The left side of a drone's camera bay. Datum: inner face x = 0, outward positive; y from the drone's centre, midway between the front and rear rotors, nose negative; z from the floor, mm.

It stands on a deck at z 15. An M2 screw comes up through the deck at x 1.8, y -77.5 and reaches z 18.2. A cross bar, 3.8 thick with an M2 thread in its end, butts on the inner face at y -75.4, z 44.8; its cap screw is M2 x 6 and the thread 5 deep.

The flight camera pivots on an M2 screw at y -76.5, z 29. A second screw, 8 behind, swings down through 35 degrees. A soft liner, 17.3 long, 16.6 high and 1.3 thick, lies centred at z 30.5, from y -79.4, and stands 0.2 proud of the inner face. Its two 2.75 pegs, 2.4 long, are at y -75.5, z 24.5 and 36.5.

The bar brings about 1 N; knocks on the nose are harder. 1,500 a year.

This plate takes knocks and has a thread in its edge, so it is milled from 7075-T6 and anodised. At 3.8 mm thick it leaves 0.8 mm of metal inside the M2 thread and 1.0 mm outside.

The liner lies in a groove 1.1 mm deep, which leaves it 0.2 mm proud. Behind it 2.7 mm remains, enough to hide the 2.4 mm pegs in 2.5 mm press holes. The thread's drilled core ends at z 20.4, half a millimetre below the groove.

A round hole takes the camera's pivot screw, and an arc slot of 8 mm radius over 35 degrees takes the other; both are 2.2 mm wide.

At the top the cheek thins to a 2 mm ear. The M2 x 6 bar screw then enters the bar by 4 mm, short of the thread's end. A 4.4 mm seat gives its head room beside the thick part. The thick part's outer edges above the sole have a 1.6 mm bevel, which narrows toward the toe.

The part in OpenSCAD (millimetres):

```openscad
// Left cheek.

$fn = 96;
eps = 0.01;

DECK_Z = 15;
M2 = 2;
M2_CLEAR = 2.2;
M2_CORE = 1.6;
M2_PITCH = 0.4;
HEAD_SEAT_D = 4.4;
NOSE_SCREW = [12, 77.5];
BAY_W = 20.4;
CHEEK_T = 3.8;
CHEEK_BEVEL = 1.6;
TOE_BEVEL = 0.5;
CHEEK_OUTLINE = [[-81.4, DECK_Z, 0], [-80, 17.8, 3], [-80, 43.8, 0], [-77.8, 47.3, 0], [-72.5, 47.3, 0], [-61.5, 40, 0], [-61.5, 21, 0], [-73.4, 18.4, 2.2], [-73.4, DECK_Z, 0]];  // y, z, radius
BAR_Y = -75.4;
BAR_Z = 44.8;
CHEEK_EAR_T = 2;
CHEEK_STEP_Z = 43.6;
CHEEK_THREAD_L = 4.6;
// a 20 x 19.5 camera, 10 long behind its pivot, tilts from level to 35 degrees up
CAMERA_Y = -76.5;
CAMERA_Z = 29;
CAMERA_SLOT_R = 8;
CAMERA_TILT = 35;
RECESS_Z = 30.5;
RECESS_H = 17;
RECESS_DEPTH = 1.1;
PEG_D = 2.5;
PEG_Y = -75.5;
PEG_PITCH = 12;

function polar(r, angle) = r * [cos(angle), sin(angle)];
function xy(p) = [p[0], p[1]];
function unit(v) = v / norm(v);

// Centre of the arc that rounds corner p between its neighbours a and b.
function fillet_center(a, p, b, r) =
    let (u = unit(a - p), v = unit(b - p))
    p + unit(u + v) * r / sin(acos(u * v) / 2);

function fillet_arc(a, p, b, r, steps = 24) =
    let (
        u = unit(a - p),
        v = unit(b - p),
        c = fillet_center(a, p, b, r),
        start = p + u * ((c - p) * u) - c,
        from = atan2(start[1], start[0]),
        sweep = sign(cross(v, u)) * (180 - acos(u * v))
    )
    [for (k = [0:steps]) c + polar(r, from + sweep * k / steps)];

// The points of an outline; a third number in a point rounds that corner.
function rounded(points) =
    let (n = len(points))
    [for (i = [0:n - 1])
        each points[i][2] == 0
            ? [xy(points[i])]
            : fillet_arc(xy(points[(i + n - 1) % n]), xy(points[i]), xy(points[(i + 1) % n]), points[i][2])];

// Profiles are drawn in y, z and rise along x.
module along_x() {
    rotate([90, 0, 90]) children();
}

module outline() {
    polygon(rounded(CHEEK_OUTLINE));
}

// The bevel along both sides of an inner corner and around its fillet.
module corner_bevel(a, p, b, r, reach = 40) {
    c = fillet_center(a, p, b, r);
    hull()
        for (q = [c, c + reach * unit(a - p), c + reach * unit(b - p)])
            translate([q[0], q[1], CHEEK_T - CHEEK_BEVEL])
                cylinder(h = CHEEK_BEVEL + eps, r1 = r, r2 = r + CHEEK_BEVEL + eps);
}

// Top and back of the thick part, below the ear that takes the cross bar.
module thick_profile() {
    p0 = CHEEK_OUTLINE[4];
    p1 = CHEEK_OUTLINE[5];
    step_y = p0[0] + (p1[0] - p0[0]) * (p0[1] - CHEEK_STEP_Z) / (p0[1] - p1[1]);
    polygon([[-90, 0], [-90, CHEEK_STEP_Z], [step_y, CHEEK_STEP_Z], xy(p1), [p1[0], 0]]);
}

// The thick part of a cheek. Its bevel runs out toward the toe.
module thick_part() {
    toe = xy(CHEEK_OUTLINE[0]);
    knee = CHEEK_OUTLINE[1];
    heel = CHEEK_OUTLINE[7];
    difference() {
        intersection() {
            linear_extrude(CHEEK_T) outline();
            hull() {
                linear_extrude(CHEEK_T - CHEEK_BEVEL) thick_profile();
                linear_extrude(CHEEK_T) offset(delta = -CHEEK_BEVEL) thick_profile();
            }
        }
        corner_bevel(toe - [CHEEK_BEVEL - TOE_BEVEL, 0], xy(knee), [knee[0], CHEEK_STEP_Z], knee[2]);
        corner_bevel(xy(CHEEK_OUTLINE[6]), xy(heel), xy(CHEEK_OUTLINE[8]), heel[2]);
    }
}

// The arc in which the camera's second screw sets its tilt, about the pivot at the origin.
module camera_slot(steps = 24) {
    polygon([
        for (k = [0:steps]) polar(CAMERA_SLOT_R + M2_CLEAR / 2, -CAMERA_TILT * k / steps),
        for (k = [steps:-1:0]) polar(CAMERA_SLOT_R - M2_CLEAR / 2, -CAMERA_TILT * k / steps)
    ]);
    for (angle = [0, -CAMERA_TILT])
        translate(polar(CAMERA_SLOT_R, angle)) circle(d = M2_CLEAR);
}

PEGS = [for (s = [1, -1]) [PEG_Y, RECESS_Z + s * PEG_PITCH / 2]];

module recess() {
    translate([0, 0, RECESS_Z - RECESS_H / 2])
        rotate([90, 0, 0])
            linear_extrude(90)
                polygon([
                    [-eps, -RECESS_DEPTH - eps],
                    [RECESS_DEPTH, 0],
                    [RECESS_DEPTH, RECESS_H],
                    [-eps, RECESS_H + RECESS_DEPTH + eps]
                ]);
}

module side_holes() {
    for (p = [[BAR_Y, BAR_Z], [CAMERA_Y, CAMERA_Z]])
        translate(p) circle(d = M2_CLEAR);
    for (p = PEGS)
        translate(p) circle(d = PEG_D);
    translate([CAMERA_Y, CAMERA_Z]) camera_slot();
}

// Inner face on x = 0.
module left_cheek() {
    difference() {
        along_x() {
            thick_part();
            linear_extrude(CHEEK_EAR_T) outline();
        }
        recess();
        along_x() {
            translate([0, 0, -eps])
                linear_extrude(CHEEK_T + 2 * eps) side_holes();
            translate([BAR_Y, BAR_Z, CHEEK_EAR_T])
                cylinder(h = CHEEK_T, d = HEAD_SEAT_D);
        }
        translate([NOSE_SCREW[0] - BAY_W / 2, -NOSE_SCREW[1], DECK_Z - eps]) {
            cylinder(h = CHEEK_THREAD_L + eps, d = M2);
            cylinder(h = CHEEK_THREAD_L + 2 * M2_PITCH + eps, d = M2_CORE);
        }
    }
}

left_cheek();
```
